A motor in a robot's elbow drives a long hollow shaft to the wrist. Your part is the large wheel on the shaft's elbow end. Take distances from the face of the shaft's ball bearing, toward the shaft's end.

The shaft is 40 mm k5 and ends at 22 mm. It has a seat for a 5 × 12 mm key centred at 14 mm. The bearing is 40 × 62 × 12; its inner ring is about 47 mm across, and the wheel must hold that ring in place. The bearing lies 3 mm deep in the face of another gear, which turns separately.

The motor's pinion has 18 teeth of module 1 and spans 8 to 22 mm, with its axis 85 mm from the shaft's. Peak torque on the shaft is 69 N m, in both directions, in oil. The wheel hangs far out on the robot's arm, so weight counts. We build 1,500 a year.

An 85 mm centre distance with an 18-tooth pinion gives 152 teeth. The peak tooth force is 69 / 0.076 = 910 N. On a face 12 mm wide that bends the wheel's teeth at about 910 / (12 × 0.46) = 165 MPa, well within 42CrMo4. The pinion overlaps the face by 1 mm each side.

The blank is turned and hobbed, and only the teeth are induction-hardened, so the bore keeps its size. It is shrunk onto the shaft with about 0.03 mm. That fit carries the torque, and the key secures it.

The hub is 56 mm across, which would rub on the bearing's outer ring. It therefore stops 3 mm short, and a 44 mm nose goes on to touch the inner ring alone.

Nine 25 mm holes on a 102 mm circle take out 0.4 kg and leave over 10 mm of metal toward both rim and hub.

The model, in build123d:

```python
"""Outer shaft wheel. The bearing's face is at z = 141, and the shaft ends at z = 119."""

import math
from typing import NamedTuple
from build123d import *

X, Y, Z = Vector(1, 0, 0), Vector(0, 1, 0), Vector(0, 0, 1)
CUT = Mode.SUBTRACT
PITCH = {3: 0.5, 4: 0.7, 5: 0.8, 6: 1, 8: 1.25, 10: 1.5, 12: 1.75, 16: 2, 20: 2.5}  # ISO 261
DRILL_POINT = 140
LEAD_IN = 0.5
N7 = 0.02  # ISO 286: bearing housings, and keyed hubs that are shrunk on


class Holes(NamedTuple):
    """Like holes: their mouths, the way out of the metal, diameter or thread, and depth."""
    at: list
    out: Vector
    d: float
    depth: float
    kind: str = "plain"
    through: bool = False
    fine: float = 0
    point: float = DRILL_POINT

    @property
    def pitch(self):
        return self.fine or PITCH[self.d]


class Steps(NamedTuple):
    """A turned piece from z = start: (diameter, up to z) outside and inside."""
    start: float
    outside: list
    inside: list = []
    chamfer: float = LEAD_IN


class Spur(NamedTuple):
    module: float
    teeth: int
    start: float
    end: float
    spline: bool = False

    @property
    def thinned(self):
        return 0 if self.spline else self.module * SPUR_PLAY / 2


class Key(NamedTuple):
    """DIN 6885 A, of square section, with its depth in the shaft and in the hub."""
    width: float
    length: float
    seat: float
    way: float


def polar(radius, angle, centre=(0, 0)):
    return centre[0] + radius * math.cos(math.radians(angle)), centre[1] + radius * math.sin(math.radians(angle))


def circle_of(count, diameter, first=0, centre=(0, 0)):
    return [polar(diameter / 2, first + 360 * k / count, centre) for k in range(count)]


def rect(u0, u1, v0, v1, r=0):
    return [(u0, v0, r), (u1, v0, r), (u1, v1, r), (u0, v1, r)]


def on_z(z, spots):
    return [Vector(u, v, z) for u, v in spots]


SPUR_PLAY = 0.05  # times the module, in each mesh; only the teeth of these gears are hardened, so their bodies keep their size
RUN_OUT = 11  # for the hob
SHORT_KEY = Key(5, 12, 3, 2.3)
WHEEL_5 = Spur(1, 152, 120, 132)
WEB_HOLE, WEB_SPOTS = 25, circle_of(9, 102, 20)
B_61908 = (40, 62, 12)


def plane_at(axis, level):
    """The sketch plane across an axis: (y, z) across x, (x, z) across y, (x, y) across z."""
    return Plane.YZ.offset(level) if axis == X else Plane.XZ.offset(-level) if axis == Y else Plane.XY.offset(level)


def corners_of(outline):
    """For each corner (u, v, radius): where its arc begins, its middle and its end, or just the sharp corner."""
    out = []
    for before, here, after in zip(outline[-1:] + outline[:-1], outline, outline[1:] + outline[:1]):
        p, r = Vector(here[:2]), here[2] if len(here) > 2 else 0
        a, b = (Vector(before[:2]) - p).normalized(), (Vector(after[:2]) - p).normalized()
        half = math.radians(a.get_angle(b)) / 2
        out.append([p + a * (r / math.tan(half)), p + (a + b).normalized() * (r / math.sin(half) - r), p + b * (r / math.tan(half))] if r else [p])
    return out


def sketch_of(outline, plane=Plane.XY):
    corners = corners_of(outline)
    with BuildSketch(plane) as sketch:
        with BuildLine():
            for here, after in zip(corners, corners[1:] + corners[:1]):
                if len(here) == 3:
                    ThreePointArc(*here)
                if (here[-1] - after[0]).length > 1e-6:
                    Line(here[-1], after[0])
        make_face()
    return sketch.sketch


def prism(axis, start, end, outline, draft=0, mode=Mode.ADD):
    """Extrudes an outline along an axis; with draft it narrows toward its end."""
    face, way = sketch_of(outline, plane_at(axis, start)).face(), axis * math.copysign(1, end - start)
    extrude(face if face.normal_at().dot(way) > 0 else -face, abs(end - start), dir=way, taper=draft, mode=mode)


def revolved(axis, profile, centre=(0, 0), mode=Mode.ADD):
    """Revolves a profile of (radius, level, corner radius) about an axis through centre."""
    across = plane_at(axis, 0)
    origin = across.from_local_coords(centre)
    seam = across.x_dir * 0.6 - across.y_dir * 0.8
    revolve(sketch_of(profile, Plane(origin, x_dir=seam, z_dir=seam.cross(axis))).face(), Axis(origin, axis), mode=mode)


def ring(start, end, bore, outside, mode=Mode.ADD):
    revolved(Z, rect(bore / 2, outside / 2, start, end), mode=mode)


def drilled_size(holes):
    """Diameter and full depth of the drill."""
    if holes.kind == "tap":
        return round(holes.d - holes.pitch, 1), holes.depth + 3 * holes.pitch * (not holes.through)
    if holes.kind == "ream":
        return round(holes.d) - 0.15, holes.depth
    return holes.d, holes.depth


def drilled(*sets):
    tools = []
    for holes in sets:
        r, (core, deep) = holes.d / 2, drilled_size(holes)
        profile = [(0, 0), (r, 0), (r, -holes.depth)]
        if holes.through or holes.kind == "flat":
            profile += [(0, -holes.depth)]
        else:
            profile += [(core / 2, -holes.depth), (core / 2, -deep)] * (holes.kind == "tap")
            profile += [(0, -deep - core / 2 / math.tan(math.radians(holes.point / 2)))]
        tool = Solid.revolve(sketch_of(profile, Plane.XZ).face(), 360, Axis.Z)
        tools += [Plane(at, z_dir=holes.out).location * tool for at in holes.at]
    if tools:
        add(tools, mode=CUT)


def step_line(start, steps, inward, lead=LEAD_IN):
    """(radius, z) along stepped diameters, with a lead-in on each edge that stands out."""
    line, sign = [], -1 if inward else 1
    for k, (d, end) in enumerate(steps):
        r, begin = d / 2, steps[k - 1][1] if k else start
        first, last = (d > 0 and (not 0 <= n < len(steps) or sign * (d - steps[n][0]) > 2 * lead) for n in (k - 1, k + 1))
        line += [(r - sign * lead, begin), (r, begin + lead)] if first else [(r, begin)]
        line += [(r, end - lead), (r - sign * lead, end)] if last else [(r, end)]
    return line


def lines_of(steps):
    """The outer and the inner line of a turned piece, each with z rising."""
    return step_line(steps.start, steps.outside, False, steps.chamfer), step_line(steps.start, steps.inside or [(0, steps.outside[-1][1])], True)


def turned(outer, inner):
    while len(inner) > 2 and inner[0][0] == inner[1][0] == inner[2][0] == 0:
        inner = inner[:1] + inner[2:]
    revolved(Z, outer + inner[::-1])


def flank(module, teeth, shift, low, high, thinned):
    """Radius and half angle of a tooth from its root to its tip: a radial foot under the base circle, then the involute in one arc or two."""
    pitch, pressure = module * teeth / 2, math.radians(20)
    base, root, tip = pitch * math.cos(pressure), pitch + (shift - low) * module, pitch + (shift + high) * module
    thick = (math.pi / 2 + 2 * shift * math.tan(pressure) - thinned / module) / teeth + math.tan(pressure) - pressure
    (first, last), steps = (math.sqrt(max(r / base, 1) ** 2 - 1) for r in (root, tip)), 4 if root < base else 2
    rolls = [first + (last - first) * k / steps for k in range(steps + 1)]
    return [(root, math.degrees(thick))] * (root < base) + [(base * math.hypot(1, t), math.degrees(thick - t + math.atan(t))) for t in rolls]


def flank_edges(points):
    foot = 1 - len(points) % 2
    return [Edge.make_line(*points[:2]) for _ in range(foot)] + [Edge.make_three_point_arc(*points[k:k + 3]) for k in range(foot, len(points) - 1, 2)]


def tip_of(gear):
    return gear.module * (gear.teeth + 2)


def relief_of(gear):
    """A diameter just under the roots."""
    return gear.module * (gear.teeth - 2.6)


def toothed(count, side):
    """The outline of a gear, with a tooth on +x."""
    step, edges = 360 / count, []
    for k in range(count):
        up, down = [polar(r, k * step - a) for r, a in side], [polar(r, k * step + a) for r, a in side]
        edges += flank_edges(up) + flank_edges(down)
        edges += [Edge.make_line(up[-1], down[-1]), Edge.make_line(down[0], polar(side[0][0], (k + 1) * step - side[0][1]))]
    return Wire(edges)


def hobbed(gear, run_out=0):
    """Cuts the tooth gaps, and a groove for the hob before (-1) or behind them (1)."""
    gaps = Face(Wire.make_circle(tip_of(gear) / 2 + 1), [toothed(gear.teeth, flank(gear.module, gear.teeth, 0, 1.25, 1.1, gear.thinned))])
    extrude(Pos(0, 0, gear.start) * gaps, gear.end - gear.start, dir=Z, mode=CUT)
    if run_out:
        edge = gear.end if run_out > 0 else gear.start
        ring(edge, edge + run_out * RUN_OUT, relief_of(gear), tip_of(gear) + 1, CUT)


def keyway(key, diameter, start, end):
    prism(Z, start, end, rect(0, diameter / 2 + key.way, -key.width / 2, key.width / 2), mode=CUT)


def web_holes(gear):
    """They lighten the wheel."""
    return Holes(on_z(gear.end, WEB_SPOTS), Z, WEB_HOLE, gear.end - gear.start, through=True)


LARGE_SEAT = B_61908[0]
SHAFT_5_SHOULDER = 153
ROOT_BEARING_AT = SHAFT_5_SHOULDER - B_61908[2]
HUB_NOSE, HUB_NOSE_WALL = 3, 2  # the wheel bears with this nose on the bearing's inner ring
WHEEL_5_STEPS = Steps(WHEEL_5.start - 1, [(56, WHEEL_5.start), (tip_of(WHEEL_5), WHEEL_5.end), (56, ROOT_BEARING_AT - HUB_NOSE),
                                          (LARGE_SEAT + 2 * HUB_NOSE_WALL, ROOT_BEARING_AT)], [(LARGE_SEAT - N7, ROOT_BEARING_AT)])
steps = WHEEL_5_STEPS
gear = WHEEL_5
key = SHORT_KEY
holes = [web_holes(WHEEL_5)]

with BuildPart() as part:
    turned(*lines_of(steps))
    keyway(key, steps.inside[0][0], steps.start, steps.outside[-1][1])
    drilled(*holes)
    hobbed(gear)

result = part.part
```
